A 50 ml conical flask must be pushed into its holder on a shaker from above with one hand, and stay put at 500 rpm. This part grips it; a bought garter spring, 4.5 mm thick, draws the grip shut.

Datum: the flask's axis; z = 0 on the platform.

- Flask: 51 mm across, 85 mm high, heel radius 10 mm, then a cone leaning in 17°. It stands at z = 2 on a disc 28 mm across that is spot-welded to this part.
- An M4 stud points down from the disc through this part and the platform.
- The full flask, 90 g, pulls sideways with 1.2 N in every direction in turn.
- Pushing in or pulling out should take under 40 N.
- Washed and steamed at 121 °C.
- 1,000 a year.

The side force goes round, so four equal fingers hold the flask. They are one cross of 0.5 mm spring strip, 10 mm wide, with a 4.5 mm hole for the stud.

Each finger follows the glass. Its knee has the heel's 10 mm radius and leaves 0.5 mm at the belly. A 15 mm leg then leans in 18° over the cone, so that the spring presses the flask down as well as inward. The tip turns out 40° to lead the next flask in, then curls round at a 2.3 mm radius to hold the 4.5 mm garter spring.

The passing belly opens each knee by up to 10°. Spread over the knee's 19.3 mm, that strains the strip with 0.175 / 19.3 × 0.25 × 193,000 = 440 MPa, which hard 301 stands. The blank is laser-cut and formed over mandrels; the smallest radius is over four thicknesses.

The model, in CadQuery:

```python
"""Small fingers."""

import math

import cadquery as cq

CLEAR = {3: 3.4, 4: 4.5, 5: 5.5, 6: 6.6}  # screw holes, ISO 273 medium
GRID = 12
SMALL_FLASK = {"ml": 50, "d": 51, "height": 85, "neck": 22, "heel": 10, "wall": 1.2}
SMALL = {"at": (-10 * GRID, -9 * GRID), "belly": 26, "knee": SMALL_FLASK["heel"], "leg": 15, "width": 10, "disc": 28, "bow": 4}
FINGER_T = 0.5
LEAN = 18
CURL_R = 2.3
CURL = 270
FLARE, LIP = 40, 2  # each tip turns out before its curl, to lead the flask in
size = SMALL


def polar(start, length, angle):
    """The point at a length and an angle from start."""
    a = math.radians(angle)
    return (start[0] + length * math.cos(a), start[1] + length * math.sin(a))


knee_r = size["knee"] + FINGER_T
outer_r = CURL_R + FINGER_T
tip = 180 + LEAN - FLARE  # where the waist ends and the curl begins, seen from their centres

# centres of the three bends
knee = (size["belly"] - size["knee"], knee_r)
leg_end = polar(polar(knee, knee_r, LEAN), size["leg"], 90 + LEAN)
waist = polar(leg_end, CURL_R, LEAN)
curl = polar(waist, LIP, 90 + LEAN - FLARE)

finger = (
    cq.Workplane("XZ")
    .moveTo(0, 0)
    .lineTo(knee[0], 0)
    .threePointArc(polar(knee, knee_r, (LEAN - 90) / 2), polar(knee, knee_r, LEAN))
    .lineTo(*leg_end)
    .threePointArc(polar(waist, CURL_R, tip + FLARE / 2), polar(waist, CURL_R, tip))
    .lineTo(*polar(curl, CURL_R, tip))
    .threePointArc(polar(curl, CURL_R, tip - CURL / 2), polar(curl, CURL_R, tip - CURL))
    .lineTo(*polar(curl, outer_r, tip - CURL))
    .threePointArc(polar(curl, outer_r, tip - CURL / 2), polar(curl, outer_r, tip))
    .lineTo(*polar(waist, outer_r, tip))
    .threePointArc(polar(waist, outer_r, tip + FLARE / 2), polar(waist, outer_r, tip + FLARE))
    .lineTo(*polar(knee, size["knee"], LEAN))
    .threePointArc(polar(knee, size["knee"], (LEAN - 90) / 2), (knee[0], FINGER_T))
    .lineTo(0, FINGER_T)
    .close()
    .extrude(size["width"] / 2, both=True)
)
pair = finger.union(finger.mirror("YZ"))

result = (
    pair.union(pair.rotate((0, 0, 0), (0, 0, 1), 90))
    .faces("<Z")
    .workplane(origin=(0, 0, 0))
    .hole(CLEAR[4])
)
```
